- Arches over a robot's drive wheel, so that dirt and water stay out of the electronics bay and no cable touches the tyre.
- Datum: top of the base plate, below the axle. The wheel is 165 mm across and 50 wide; its axle is 49.5 mm up and can rise 12 mm or drop 11.
- The wheel comes up through an opening 160 mm long.
- Two flat aluminium side sheets, their inner faces 58 mm apart, close the arch and are joined to its edges. The inner one is open round the motor's brake, 102 mm wide and up to 112 mm high.
- M4 threads in the plate, 102 mm ahead of and behind the axle.
- Deck ribs cross 165 mm up.
- No load but spray and grit. 400 a year.

This is a light cover that must clear a moving wheel, so it is one strip of 2 mm 5052 aluminium, 58 mm wide. The alloy bends sharply without cracking, welds to the side sheets and needs no coating against mop water.

The arch is drawn about a centre 61 mm up, within 1 mm of the axle at its highest. Upright legs, two slanted faces and a flat top all lie 90 mm from that centre, so the 82.5 mm tyre keeps about 7 mm from them. Flat faces need only six bends on a press brake. A round arch would have to be rolled, and its side sheets would be harder to fit.

The top comes to 153 mm, 12 mm below the ribs. The legs stand outside the plate's opening.

The strip doesn't yet keep the bay dry. The brake is 94 mm across, so the inner side sheet's opening stays free by 4 mm at each side of it and 15.5 mm above it, and by more above when the wheel drops. The plate is open under the brake too, 22 mm past that sheet. Spray and grit get in by both gaps. Slit rubber sheet, fixed to the inner side sheet and under the plate, must close them round the brake, which moves up and down but doesn't turn.

Each foot turns outward and has a 4.5 mm hole over its M4 thread, about 10 mm from the leg, so a driver reaches the screw from above.

The part in OpenSCAD (millimetres):

```openscad
// Wheel housing.

$fn = 96;
eps = 0.01;

SKIN = 2;  // thickness of the sheet
CLEAR_4 = 4.5;
PLATE_Z = 30;
PLATE_T = 3;
PLATE_TOP = PLATE_Z + PLATE_T;
HOUSING_W = 58;
HOUSING_R = 91;
HOUSING_Z = 94;
HOUSING_FOOT = 11;
SIDES = [1, -1];

middle = HOUSING_Z - PLATE_TOP;
flat = HOUSING_R * tan(22.5);
half = [
    [flat, middle + HOUSING_R],
    [HOUSING_R, middle + flat],
    [HOUSING_R, SKIN / 2],
    [HOUSING_R + HOUSING_FOOT + 8, SKIN / 2]
];
housing_path = concat([for (i = [3:-1:0]) [-half[i].x, half[i].y]], half);

function unit(v) = v / norm(v);
function left(a) = [-sin(a), cos(a)];
function heading(a, b) = atan2(b.y - a.y, b.x - a.x);

// Arc at corner b, on the left (s = 1) or right (s = -1) face of the sheet.
function bend(a, b, c, t, r, s) =
    let (
        u = unit(b - a),
        v = unit(c - b),
        turn = atan2(cross(u, v), u * v),
        centre = b + unit(v - u) * (r + t / 2) / cos(turn / 2),
        radius = r + t / 2 - sign(turn) * s * t / 2,
        n = ceil($fn * abs(turn) / 360)
    )
    [for (i = [0:n]) centre - sign(turn) * radius * left(heading(a, b) + turn * i / n)];

function face(path, t, r, s) =
    let (n = len(path))
    concat(
        [path[0] + left(heading(path[0], path[1])) * s * t / 2],
        [for (i = [1:n - 2]) each bend(path[i - 1], path[i], path[i + 1], t, r, s)],
        [path[n - 1] + left(heading(path[n - 2], path[n - 1])) * s * t / 2]
    );

// Sheet of thickness t along a centre line in the YZ plane, with inside radius r, half its width to each side.
module folded(path, t, r, width) {
    upper = face(path, t, r, 1);
    lower = face(path, t, r, -1);
    rotate([90, 0, 90])
        linear_extrude(width, center = true)
            polygon(concat(upper, [for (i = [len(lower) - 1:-1:0]) lower[i]]));
}

difference() {
    folded(housing_path, SKIN, SKIN, HOUSING_W);
    for (s = SIDES)
        translate([0, s * (HOUSING_R + HOUSING_FOOT), -eps])
            cylinder(h = SKIN + 2 * eps, r = CLEAR_4 / 2);
}
```
